Two of these studs hold a 50 g needle head on the side of a 2 mm stainless arm, so 3,000 are needed a year. Each sits in a reamed 3.00 mm hole. Measured outward from the arm's face, the head that rests against it has a lip 1.5 mm thick with an upright slot, 4.2 mm wide at one stud and 4.8 mm at the other, and behind the lip a room 8 mm wide and 1.4 mm deep. The head must slide up freely and lift off by hand, but not come away sideways when tugged with 20 N. On the arm's far side the stud must offer no place on which a head could be hung the wrong way round. Salt buffer drips here.

A round flanged stud does it all and can be turned in one set-up and parted off the bar. Free-cutting stainless 303 suits the turning but not the salt: its sulphides start pits where buffer dries on it. The studs must be made of stainless 316 instead, which turns more slowly but resists pitting far better.

From the arm's face outward, a 4 mm shank 1.7 mm long passes the 1.5 mm lip with 0.2 mm to spare, and has 0.1 mm a side in the narrower slot. Then comes a flange 7.5 mm across and 1 mm thick, which runs free in the 8 x 1.4 mm room and overlaps the lip on each side by 1.65 mm at the narrower slot and 1.35 mm at the wider, so the head cannot be pulled off sideways.

The spigot is 3.03 mm, a 0.03 mm press fit, and the shank's shoulder stops it square on the sheet. Beyond the sheet it tapers over 1.5 mm. The taper leads it into the hole, and a head held to that side finds no flange.

The part in CadQuery (millimetres):

```python
"""Hanger. A flanged stud, pressed into the arm up to its shoulder at z = 0; the head lies toward -z. The pointed tip leads it in, and gives a head turned round nothing to hang on."""

import cadquery as cq

HANGER_SEAT = 3
HANGER_TIP = 1.5
HANGER, HANGER_FLANGE, HANGER_EDGE, HANGER_PRESS = (4, 1.7), (7.5, 1), 0.25, 0.03
SHEET = 2

HANGER_L = HANGER[1] + HANGER_FLANGE[1]

spigot, shank, flange, edge = (HANGER_SEAT + HANGER_PRESS) / 2, HANGER[0] / 2, HANGER_FLANGE[0] / 2, HANGER_EDGE
hanger = (
    cq.Workplane("XZ")
    .polyline([(0, -HANGER_L), (flange - edge, -HANGER_L), (flange, edge - HANGER_L), (flange, -HANGER[1] - edge), (flange - edge, -HANGER[1]), (shank, -HANGER[1]), (shank, 0),
               (spigot, 0), (spigot, SHEET), (spigot - HANGER_TIP / 2, SHEET + HANGER_TIP), (0, SHEET + HANGER_TIP)])
    .close()
    .revolve(360, (0, 0, 0), (0, 1, 0))
)

result = hanger
```
